Four of these posts hold the inlet ring of a centrifugal fan in front of its wheel, and their feet clamp the fan's bracket to the wall. Measured from the wall, the bracket's foot is 2 mm thick, M4 studs on the corners of a 200 mm square reach out 10.8 mm, and the ring's back must lie at 131 mm, where M4 screws reach 7 mm past it. The ring weighs 0.31 kg, the 250 mm wheel turns at 2,500 rpm in the middle of the square and blows its air past the posts, and as each cooler has two fans, one of them in damp outdoor air at -5 to 55 °C, 16,000 posts are needed a year.

Each post is both a spacer and a nut. From the 2 mm bracket foot to the ring at 131 mm it has to be 129 mm long.

I saw it from 8 mm hexagon bar. A spanner can then tighten it on its stud, and no flats need milling. Round the M4 thread 2 mm of wall is left, and the corners stay nearly 12 mm clear of the wheel.

Both ends are tapped 13 mm deep. The stud enters by 8.8 mm and the screw by 7 mm, so neither touches bottom before it clamps.

Taken as a cantilever on a rigid foot, the post has 3 x 206,000 x 246 / 129³ = 71 N/mm. With its quarter of the ring and its own share, 0.09 kg, it swings at about 140 Hz, well above the fan's 42 Hz.

16,000 posts mean 32,000 tapped holes a year, which is why I choose free-cutting steel. Zinc plating protects it in the damp.

The model, in build123d:

```python
"""Fan post. z counts from its foot, which lies 2 mm off the wall, toward the ring."""

from build123d import *

RIGHT = (1, 0, 0)
AFT = (0, 1, 0)
DOWN = (0, 0, -1)
UP = (0, 0, 1)
STANDING = (Align.CENTER, Align.CENTER, Align.MIN)
M4_CORE = 3.3
TAP_RUNOUT = 2.5
STUD_HOLE = 4
POST_AF = 8
FAN_POST = 129
POST_THREAD = 13


def frame(point, axis=UP):
    """A plane at the point with its normal along the axis."""
    return Plane(point, AFT if abs(axis[0]) == 1 else RIGHT, axis)


def at(point, axis=UP, turn=0):
    return Location(frame(point, axis)) * Rot(Z=turn)


length = FAN_POST

with BuildPart() as part:
    with BuildSketch():
        RegularPolygon(POST_AF / 2, 6, major_radius=False)
    extrude(amount=length)
    with Locations(at((0, 0, 0)), at((0, 0, length), DOWN)):
        Cylinder(STUD_HOLE / 2, POST_THREAD, align=STANDING, mode=Mode.SUBTRACT)
        Cylinder(M4_CORE / 2, POST_THREAD + TAP_RUNOUT, align=STANDING, mode=Mode.SUBTRACT)

result = part.part
```
